- One lies on each face of a folding propeller blade's root, so that the blade swings smoothly and stays where it is put.
- The blade turns on a 4.98 mm steel shoulder, up to 90 degrees each way, by hand.
- The root is flat, 20 mm wide and 4.5 mm thick, in glass-filled nylon.
- It lies between two metal faces 5.5 mm apart.
- The lower face has a groove, 15.2 mm across at its mouth. A rubber ring of 14 mm outside diameter stands in it and presses the stack upward. The ring must be able to lift the stack clear of the face by 0.2 mm or more.
- A block on the hub stands 10.1 mm from the pivot's axis.
- In flight the blade's outward pull goes through the steel shoulder. Its lift, up to 25 N, goes through the upper washer into the metal face above, and also tends to tip the root against the washers' edges.
- Wet, dusty, with crop chemicals.
- 320,000 a year.

Glass-filled nylon would wear on bare metal, and the rubber ring would drag on the blade. A thin, smooth plastic washer separates them. PET sheet is slippery, hardly swells in water, and can be cut by the thousand on a steel-rule die.

Thickness comes from the stack. Between the faces, 5.5 - 4.5 = 1.0 mm is left for two washers and the ring's lift. Two washers of 0.35 mm leave 0.3 mm, so the rubber ring, not the metal face, carries the blade and sets the friction.

The outside diameter is 16 mm. It covers the whole rubber ring and bridges the 15.2 mm groove, so the washer cannot drop in. It also stays 2.1 mm clear of the block and inside the blade's 20 mm root. The 5.2 mm hole turns freely on the shoulder. The blade's lift spreads over the upper washer's 180 mm²: 25 / 180 = 0.14 MPa, which is very little for PET. Tipping is the harder load. The lift acts about 180 mm beyond the pivot: 25 x 180 = 4,500 N mm, or 4,500 / 16 = about 280 N on an edge of each washer. The blade's outward pull holds it down and takes part of this; how much is not worked out here. The lower washer is the weak spot, as only (16 - 15.2) / 2 = 0.4 mm of metal lies under its edge outside the groove. So look at the edges of both washers for dents after the first flights.

Both faces use the same washer, so none can be mixed up.

The part in FreeCAD (millimetres):

```python
"""Friction washer."""

import FreeCAD as App
import Part
from FreeCAD import Vector

WASHER_D, WASHER_T = 16, 0.35
PIVOT_D = 5

d = WASHER_D
hole = PIVOT_D + 0.2
t = WASHER_T

result = Part.makeCylinder(d / 2, t).cut(Part.makeCylinder(hole / 2, t + 2, Vector(0, 0, -1)))
Part.show(result)
```
